In a filling machine's tray, 40 perfume bottles stand on a flat bed in 4 columns 80 mm apart and 10 rows 33 mm apart, and this part keeps their feet in place while a plate above it, with 0.3 mm of play on each side and its top 28 mm above the bed, holds them higher up. A bottle is 63 mm wide and 26.4 mm deep, with flanks of about 108 mm radius and 6 mm corners, and its neck, 86.5 mm above the bed, may move no more than 2 mm when pushed across or along the tray. The part rests on four 8 mm posts 5 mm above the bed, at 352 x 338 mm, and carries four more on top at 352 x 176 mm, all with M4 screws; the tray passes through a 380 mm gap, perfume drips on it, and each of the 60 a year suits one customer's bottle.

Every customer's bottle needs new pockets, so this should be the cheapest thing to remake: one flat laser-cut sheet of 304, 1.5 mm thick, which stands up to perfume.

The play follows from the neck. With 0.3 mm on each side here as well, a bottle can lean 0.6 mm over the 23 mm between this sheet's underside and the upper sheet's top. The neck then moves 0.3 + 58.5 x 0.6/23 = 1.8 mm. That holds only for the largest bottle, which the pockets are cut round. Glass bottles of one kind easily differ by 0.5 mm, and the neck of one that much smaller moves 0.55 + 58.5 x 1.1/23 = 3.3 mm, which is 1.3 mm too far. The designer of the four posts on top of this sheet is therefore asked to make them 40 mm long instead of 20. Their holes and M4 screws in this sheet stay the same. The upper sheet's top then lies 48 mm above the bed, still below the bottle's shoulder, and the smaller bottle's neck moves 0.55 + 38.5 x 1.1/43 = 1.5 mm.

Each pocket is 63.6 x 27 mm, with flanks of 110 mm radius and 4 mm corners. It follows the bottle's shape, so the foot can't turn as it could in a plain rectangle. Between rows a bridge of 6 mm remains at the narrowest point, and 16.4 mm between columns.

The outline is 364 x 350 mm, which leaves 6 mm from the corner holes' centres to the edges. All eight holes are 4.5 mm.

The model, in FreeCAD:

```python
"""Foot plate. Lies on the corner spacers and holds each bottle by its foot, so that none can slip out from under its upper pocket and lean."""

import math

import FreeCAD as App
import Part
from FreeCAD import Vector

CLEAR = {3: 3.4, 4: 4.5, 5: 5.5}  # clearance holes by thread
SHEET = 1.5
TRAY_SIZE = (364, 350)
TRAY_CORNERS = (352, 338)
TRAY_PILLARS = (352, 176)
COLUMNS = 4
ROWS = 10
COLUMN_PITCH = 80
ROW_PITCH = 33
BOTTLE_WIDTH = 63
BOTTLE_DEPTH = 26.4
POCKET_PLAY, POCKET_FLANK, POCKET_CORNER = 0.3, 110, 4  # each tray is cut round the largest of its customer's bottles


def grid(dx, dy, x=0, y=0, nx=2, ny=2):
    """Points of a rectangular pattern about (x, y)."""
    return [(x + (i - (nx - 1) / 2) * dx, y + (j - (ny - 1) / 2) * dy) for i in range(nx) for j in range(ny)]


def holes(d, points, depth):
    return [Part.makeCylinder(d / 2, depth, Vector(x, y, 0)) for x, y in points]


depth = BOTTLE_DEPTH + 2 * POCKET_PLAY
side = BOTTLE_WIDTH / 2 + POCKET_PLAY

# corner arcs touch the straight sides and the flanks
flank_y = depth / 2 - POCKET_FLANK
corner_x = side - POCKET_CORNER
angle = math.acos(corner_x / (POCKET_FLANK - POCKET_CORNER))
corner_y = flank_y + (POCKET_FLANK - POCKET_CORNER) * math.sin(angle)


def corner_point(a, sx, sy):
    """Point at angle a on the corner arc in the quadrant (sx, sy)."""
    return Vector(sx * (corner_x + POCKET_CORNER * math.cos(a)), sy * (corner_y + POCKET_CORNER * math.sin(a)), 0)


# counterclockwise, each half a side, a corner, a flank and a corner
edges = []
for s in (1, -1):
    edges += [
        Part.LineSegment(corner_point(0, s, -s), corner_point(0, s, s)).toShape(),
        Part.Arc(corner_point(0, s, s), corner_point(angle / 2, s, s), corner_point(angle, s, s)).toShape(),
        Part.Arc(corner_point(angle, s, s), Vector(0, s * depth / 2, 0), corner_point(angle, -s, s)).toShape(),
        Part.Arc(corner_point(angle, -s, s), corner_point(angle / 2, -s, s), corner_point(0, -s, s)).toShape(),
    ]
pocket = Part.Face(Part.Wire(edges)).extrude(Vector(0, 0, SHEET))

plate = Part.makeBox(*TRAY_SIZE, SHEET, Vector(-TRAY_SIZE[0] / 2, -TRAY_SIZE[1] / 2, 0))
plate = plate.makeFillet(2, [e for e in plate.Edges if abs(e.CenterOfMass.z - SHEET / 2) < 1e-6])
pockets = [pocket.translated(Vector(x, y, 0)) for x, y in grid(COLUMN_PITCH, ROW_PITCH, nx=COLUMNS, ny=ROWS)]
plate = plate.cut(pockets + holes(CLEAR[4], grid(*TRAY_CORNERS) + grid(*TRAY_PILLARS), SHEET))

result = plate
Part.show(result)
```
